Outboard half of a folding drone arm, between the hinge and the motor pod. All distances are from the rotor's axis.
- Inboard end: a socket of 39.86 mm bore, with its mouth at 344 mm and its shoulder at 402 mm. Two M5 screws enter it level from both sides at 354 mm.
- Outboard end: a split clamp of 40.1 mm bore, from 96 to 47 mm. An M3 screw enters from above at 76 mm.
- The rotor lifts with up to 150 N.
- A sleeved wiring loom of about 10 mm passes through.
- Low mass counts, since six are carried.
- Rain, pesticide and handling in the field.
- 6,000 a year.

The clamp wants 40 mm stock and the socket wants a closer fit, so the piece is a drawn 40 × 1.2 mm tube in 6061-T6, sawn to 355 mm. The last 59 mm are ground to 39.8 mm; drawn tube varies too much for a 39.86 mm bore.

The worst section is the ground part at the socket's mouth: 150 N × 344 mm = 51.6 N m on 1,259 mm³, or 41 MPa against about 240. The tip bends by about 1 mm. The tube weighs some 140 g.

Both 5.3 mm holes for the side screws lie level with the axis, where lift causes no bending stress. The 3.2 mm hole for the top screw goes through one wall only, near the pod, where the moment is small. A drill jig keeps the holes square to each other, so the rotor stands upright. Anodising protects the surface.

The part in CadQuery (millimetres):

```python
"""Outer tube. x counts outward from the aircraft's centre, so the rotor's axis stands at x = ROTOR_R; z points up."""

import cadquery as cq

ROTOR_R = 814
TUBE_D, TUBE_WALL = 40, 1.2
FOLD_R = 371
OUTER_END = 99
OUTER_STOP = 41
TUBE_END_D = 39.8
COLLAR_XS = (-48, 89)
POD_TUBE_END = -47
POD_PIN_X = -76


def tube(d, wall, start, end):
    return (
        cq.Workplane("YZ", origin=(start, 0, 0))
        .circle(d / 2)
        .circle(d / 2 - wall)
        .extrude(end - start)
    )


OUTER_TUBE = (FOLD_R + OUTER_STOP, ROTOR_R + POD_TUBE_END)
OUTER_GROUND = (OUTER_TUBE[0], FOLD_R + OUTER_END + 1)

pin_hole = (
    cq.Workplane("XY", origin=(ROTOR_R + POD_PIN_X, 0, TUBE_D / 2))
    .circle(3.2 / 2)
    .extrude(-3)
)
cross_holes = (
    cq.Workplane("XZ", origin=(FOLD_R + COLLAR_XS[1], 0, 0))
    .circle(5.3 / 2)
    .extrude(TUBE_D / 2, both=True)
)

result = (
    tube(TUBE_D, TUBE_WALL, *OUTER_TUBE)
    .cut(pin_hole)
    .cut(cross_holes)
    .cut(tube(TUBE_END_D + 2, 1, *OUTER_GROUND))
)
```
